We need the outer housing of a downward-looking edge sensor for a floor robot. It closes the sensor against dust and lets its infrared light through to the floor.

Heights are above the floor. The housing fixes to the robot's flat underside at 20 mm. There, 18.5 mm to either side of the sensor's middle, are a pilot hole for a 2.2 mm screw and a peg of 2.3 mm, 2 mm long. Inside go a 1 mm circuit board, 10.1 x 27.6 mm with corners of 4.8 mm radius toward the robot's middle and square ones toward its rim, flush with that underside, and below it a black divider block of 7.2 x 14.4 mm reaching down to 13.3 mm. The divider's blade, 7 x 1.4 mm, must continue to 12 mm, right through the window, so that light can't pass straight across inside it.

The surrounding cover stays below 16.5 mm and leaves a notch at least 31.2 mm wide, open toward the robot's rim. Its closed end lies 7.1 mm from the sensor's middle, and on the open side the bumper comes within 7 mm. Expect dust, damp and knocks from carpet edges. 1,200,000 a year.

The window has to pass infrared, stay clear enough to sense through and survive knocks. Smoked polycarbonate does all three, so window and housing become one injection moulding, polished at the window.

It is a cup of 12.5 x 30 mm, which leaves at least 0.6 mm to the edges of the cover's notch. Its walls are 1.6 mm and its window 1.3 mm, from 13.3 down to 12 mm. A 1 mm radius round the lower edge lets carpet slide past.

A slot of 7.1 x 1.5 mm through the window takes the blade with 0.05 mm a side. Light can't travel straight through the pane from emitter to receiver.

Near the top the cavity widens by 0.5 mm a side. That makes a ledge at 18.95 mm on which the board sits, so the underside of the robot traps it.

Two ears, 1.6 mm thick, have the same 2.5 mm hole. One takes the screw and the other the peg, so one housing serves whichever end the screw is at.

The model, in CadQuery:

```python
"""Cliff housing. Smoked cup whose window is split by the divider's blade; one ear takes the screw, the other a peg."""

import cadquery as cq

DRAFT = 0.6
THIN = 1.6
SMALL, LARGE = 2.2, 2.9
CLEAR = {SMALL: 2.5, LARGE: 3.3}
FLOOR_UNDER = 20
CLIFF_Z = 12
CLIFF_EAR = 18.5
CLIFF_BLADE = (7, 1.4)
CLIFF_SEAT = FLOOR_UNDER - 1.05
CLIFF_PANE = CLIFF_Z + 1.3


def level(z):
    return cq.Workplane("XY", origin=(0, 0, z))


def cliff_plan(by=0, r=0):
    """The cup's outline grown by a margin; r rounds the corners on the +x side."""
    sketch = (
        cq.Sketch()
        .push([(-0.25, 0)])
        .rect(12.5 + 2 * by, 30 + 2 * by)
        .reset()
        .vertices("<X")
        .fillet(6 + by)
        .reset()
    )
    return sketch.vertices(">X").fillet(r).reset() if r else sketch


ears = [(0, -CLIFF_EAR), (0, CLIFF_EAR)]

housing = (
    level(FLOOR_UNDER)
    .placeSketch(cliff_plan(r=2))
    .extrude(CLIFF_Z - FLOOR_UNDER, taper=DRAFT)
    .faces("<Z")
    .edges()
    .fillet(1)
)
housing = housing.union(level(FLOOR_UNDER).slot2D(2 * CLIFF_EAR + 5.6, 5.6, 90).extrude(-THIN))

seat = level(FLOOR_UNDER).placeSketch(cliff_plan(-1.1)).extrude(CLIFF_SEAT - FLOOR_UNDER)
cavity = level(CLIFF_SEAT).placeSketch(cliff_plan(-1.6)).extrude(CLIFF_PANE - CLIFF_SEAT, taper=DRAFT)
blade = level(CLIFF_PANE).rect(CLIFF_BLADE[0] + 0.1, CLIFF_BLADE[1] + 0.1).extrude(CLIFF_Z - CLIFF_PANE)
holes = level(FLOOR_UNDER).pushPoints(ears).circle(CLEAR[SMALL] / 2).extrude(-THIN)

result = housing.cut(seat).cut(cavity).cut(blade).cut(holes)
```
